- Purpose: joins a lift actuator's clevis to the cross bar that anchors it.
- Clevis: two lugs, 10 mm thick, 22.5 mm apart, with 20 mm holes.
- Between them: a bar 20 mm thick with a PTFE-lined bush of 20 mm bore.
- The axis is upright, and the pin is fitted from above.
- Pull: 6 kN across the pin, reversing lightly when the vehicle is hoisted.
- The bar swings by about a degree on the pin as the wheels follow the floor.
- A fitter must be able to take it out with pliers.
- Free height in service: 10 mm above the upper lug and 10 mm below the lower one. With the vehicle's hood off, the way up is open.
- 300 a year.

The bush sets the diameter. At 19.96 mm the pin slides into lugs and bush, and the load is light for it: 3,000 N on each shear plane of 313 mm² is under 10 MPa.

I turn it from C45 and grind the shank, since a rough pin would wear the bush's PTFE lining.

A head, 24 mm in diameter and 3 mm thick, rests on the upper lug, so the pin stays in place by its own weight even if the lower end loses its lock. That lock is a standard circlip in a groove 19 mm in diameter and 1.3 mm wide, which comes off with pliers. The grip is 43.3 mm: the two lugs, the gap between them and 0.8 mm of play for the scatter of plate thickness. The tip runs 4 mm past the grip and is chamfered to find the bores.

The part in CadQuery (millimetres):

```python
"""Clevis pin, drawn upside down: the face under its head lies on z = 0, and its tip points to +z."""

import cadquery as cq

PIN_D = 20
PIN_PLAY = 0.04
PIN_HEAD = 24
PIN_HEAD_T = 3
BUSH_FLANGE_T = 1.5
LUG_T = 10
BAR_T = 20


def half_section(points):
    """The section between points (diameter, z), to be revolved about z."""
    return cq.Workplane("XZ").polyline([(d / 2, z) for d, z in points]).close()


CLIP = {20: (19, 1.3, 1.2), 16: (15.2, 1.1, 1)}  # DIN 471: groove diameter, groove width, ring thickness


def pin_end(d, grip):
    """The end of a pin of that size, with the groove for its circlip."""
    shank, (groove, wide, _) = d - PIN_PLAY, CLIP[d]
    return [(shank, grip), (groove, grip), (groove, grip + wide), (shank, grip + wide), (shank, grip + 3.2), (shank - 1.6, grip + 4), (0, grip + 4)]


PIN_HEAD_LINE = [(0, -PIN_HEAD_T), (PIN_HEAD - 1, -PIN_HEAD_T), (PIN_HEAD, 0.5 - PIN_HEAD_T), (PIN_HEAD, 0)]
END_PLAY = 0.8  # covers the scatter in thickness of rolled plate
CLEVIS_GAP = BAR_T + BUSH_FLANGE_T + 1
CLEVIS_GRIP = CLEVIS_GAP + 2 * LUG_T + END_PLAY
grip = CLEVIS_GRIP

pin = half_section(PIN_HEAD_LINE + [(PIN_D - PIN_PLAY, 0)] + pin_end(PIN_D, grip)).revolve(360, (0, 0), (0, 1))

result = pin
```
